The bearing carrier for a tracked robot's sprocket shaft. It bolts to the outside of the hull and also centres the reducer inside.

Datum: the hull wall's outer face, on the shaft's axis; outward is positive.

- Wall: 10 mm thick, opening 90.3 mm, six 11 mm holes on a 125 mm circle, the first 30° from horizontal.
- Reducer: against the wall's inside, with a 90.05 mm recess 5 mm deep and M10 threads behind the holes.
- Two ball bearings, 40 × 80 × 18 mm, at −4 to 14 and 32 to 50 mm.
- Shaft seal, 50 × 80 × 8 mm, at 53 to 61 mm.
- Gasket on the wall: bore 104 mm, 2 mm thick, to be squeezed to 1.6 mm.
- The sprocket's hub turns beyond 68 mm.
- Sprocket load: 5 kN radial at 100 mm.
- Mud and jets of water; 400 a year.

One turned piece of S355 keeps both bearing seats, the pilot and the flange on one axis. The seats are 79.98 mm for a light press on the 80 mm rings. Between them a land with a 72 mm bore, from 14 to 32 mm, gives both outer rings a shoulder. The outer seat runs on to 62 mm and takes the seal, leaving 6 mm to the turning hub.

The 90 mm pilot is 14 mm long, so it passes the 10 mm wall and enters the reducer by 4 mm. The wall's looser opening does not disturb that fit.

A 102 mm land stands 1.6 mm proud of the flange's back. It meets the wall metal to metal and stops the gasket from being crushed. The flange is 148 mm across, with six 11 mm holes.

Outside the flange the body is 100 mm, a 10 mm wall round the bearing. The 5 kN load bends it with less than 10 MPa, so the shaft stays well aligned.

The model, in build123d:

```python
"""Cartridge."""

from collections import defaultdict
from math import acos, cos, radians, sin, tan
from build123d import *

Z = Vector(0, 0, 1)
ON_BASE = (Align.CENTER, Align.CENTER, Align.MIN)
BORE_GRIP = 0.02
GASKET_SET = 1.6
CARTRIDGE_PCD = 125
CARTRIDGE_PILOT = 90
PILOT_L = 14


def polar(r, angle, centre=(0, 0)):
    return centre[0] + r * cos(radians(angle)), centre[1] + r * sin(radians(angle))


def bolt_circle(pcd, count, start=45):
    return [polar(pcd / 2, start + k * 360 / count) for k in range(count)]


def level(points, z):
    return [(x, y, z) for x, y in points]


def turned_outline(profile):
    """Rows (diameter, z, edge) as points (radius, z, radius of the arc that ends there). A positive edge is a chamfer, a negative one a round."""
    corners, points = [Vector(row[0] / 2, row[1]) for row in profile], []
    for k, (row, corner) in enumerate(zip(profile, corners)):
        if len(row) == 2:
            points.append((corner.X, corner.Y, 0))
            continue
        back, on = (corners[k - 1] - corner).normalized(), (corners[(k + 1) % len(corners)] - corner).normalized()
        leg = row[2] if row[2] > 0 else -row[2] / tan(acos(back.dot(on)) / 2)
        a, b = corner + back * leg, corner + on * leg
        points += [(a.X, a.Y, 0), (b.X, b.Y, 0 if row[2] > 0 else row[2] * (-1 if back.cross(on).Z > 0 else 1))]
    return points


def half_section(profile):
    """The sketch that a round piece is revolved from, about z."""
    points = turned_outline(profile)
    with BuildSketch(Plane.XZ) as section:
        with BuildLine():
            for a, b in zip(points, points[1:] + points[:1]):
                RadiusArc(a[:2], b[:2], b[2]) if b[2] else Line(a[:2], b[:2])
        make_face()
    return section.sketch


def drilled(d, depth, along, points, **more):
    return [dict(at=tuple(p), along=tuple(along), d=d, depth=depth, **more) for p in points]


def drill(holes):
    """Cuts a hole table into the piece being built; threads stand at their major diameter."""
    cuts = defaultdict(list)
    for hole in holes:
        mouth = Plane(hole["at"], z_dir=hole["along"]).location
        cuts[hole.get("ream", hole["d"]), hole["depth"], hole.get("tap"), hole.get("tap_depth"), hole.get("countersink")].append(mouth)
    for (d, depth, thread, thread_depth, sink), mouths in cuts.items():
        with Locations(*mouths):
            Cylinder(d / 2, depth, align=ON_BASE, mode=Mode.SUBTRACT)
            if thread:
                Cylinder(thread / 2, thread_depth, align=ON_BASE, mode=Mode.SUBTRACT)
            if sink:
                Cone(sink / 2, d / 2, (sink - d) / 2, align=ON_BASE, mode=Mode.SUBTRACT)


CARTRIDGE_BOLTS = bolt_circle(CARTRIDGE_PCD, 6, 30)
CARTRIDGE_D = 148
CARTRIDGE_LAND = 102
CARTRIDGE_BORE = 80 - BORE_GRIP
CARTRIDGE = [
    (CARTRIDGE_BORE, -PILOT_L, 0.5), (CARTRIDGE_PILOT, -PILOT_L, 1), (CARTRIDGE_PILOT, 0), (CARTRIDGE_LAND, 0), (CARTRIDGE_LAND, GASKET_SET),
    (CARTRIDGE_D, GASKET_SET), (CARTRIDGE_D, 14, 1), (100, 14), (100, 62, 2),
    (CARTRIDGE_BORE, 62, 1), (CARTRIDGE_BORE, 32), (72, 32), (72, 14), (CARTRIDGE_BORE, 14),
]
CARTRIDGE_HOLES = drilled(11, 14, -Z, level(CARTRIDGE_BOLTS, 14))
profile = CARTRIDGE
holes = CARTRIDGE_HOLES

with BuildPart() as piece:
    revolve(half_section(profile), Axis.Z)
    drill(holes)

result = piece.part
```
